A prosthetic hand turns on its forearm by hand, against friction. This bearing sits between the fixed ring and the turning hub. Heights are from the ring's upper face.

1. The aluminium ring has a 21.0 mm bore through a 6.0 mm web. A friction washer rubs on the web's lower face, at -6.0, and must touch nothing else.
2. The hub's spigot is 17.9 mm in diameter. Its flange, 42 mm across, runs at +1.0.
3. A stop groove in the ring's upper face begins at radius 16.5 mm and must stay open.
4. A spring clamps hub and ring together with 830 N. The hub must not tip under 7.4 N m.
5. Slow turning through 180 degrees, greased, with steady friction; sweat.
6. Yearly need: 300.

The clamped face must slide smoothly for years under 830 N, with aluminium on both sides. Phosphor bronze does that with grease, and a flanged bush gives radial and thrust bearing in one turned piece.

The flange is 32 mm across, as wide as the stop groove allows with 0.5 mm left. Its edge sets the tipping limit: 830 N x 16 mm = 13.3 N m, against 7.4 needed. Over its roughly 530 mm² the pressure is only 1.6 MPa. It is 1 mm thick, the height of the gap.

The neck is 21.05 mm for a light press. That closes the 18.0 mm bore by about 0.035 mm and leaves about 0.065 mm of running play. At 5.7 mm long, the neck ends 0.3 mm short of the washer's face. Chamfers of 0.4 mm lead the neck into the ring and the spigot into the bore.

The part in CadQuery (millimetres):

```python
"""Wrist bush. The origin is on its axis, 13 mm below the ring's upper face; z points to the hub's flange."""

import cadquery as cq

RING_TOP = 13
RING_BORE = 21
SPIGOT_D = 18
THRUST_D = 32
THRUST_T = 1
WRIST_BUSH_L = 5.7
WRIST_BUSH_PRESS = 0.05
WRIST_EDGE = 0.4

sleeve = (
    cq.Workplane("XY", origin=(0, 0, RING_TOP))
    .circle((RING_BORE + WRIST_BUSH_PRESS) / 2)
    .extrude(-WRIST_BUSH_L)
)

bush = (
    cq.Workplane("XY", origin=(0, 0, RING_TOP))
    .circle(THRUST_D / 2)
    .extrude(THRUST_T)
    .union(sleeve)
    .faces("<Z")
    .edges()
    .chamfer(WRIST_EDGE)
    .faces(">Z")
    .workplane()
    .hole(SPIGOT_D)
    .faces(">Z")
    .edges(cq.selectors.RadiusNthSelector(0))
    .chamfer(WRIST_EDGE)
)

result = bush
```
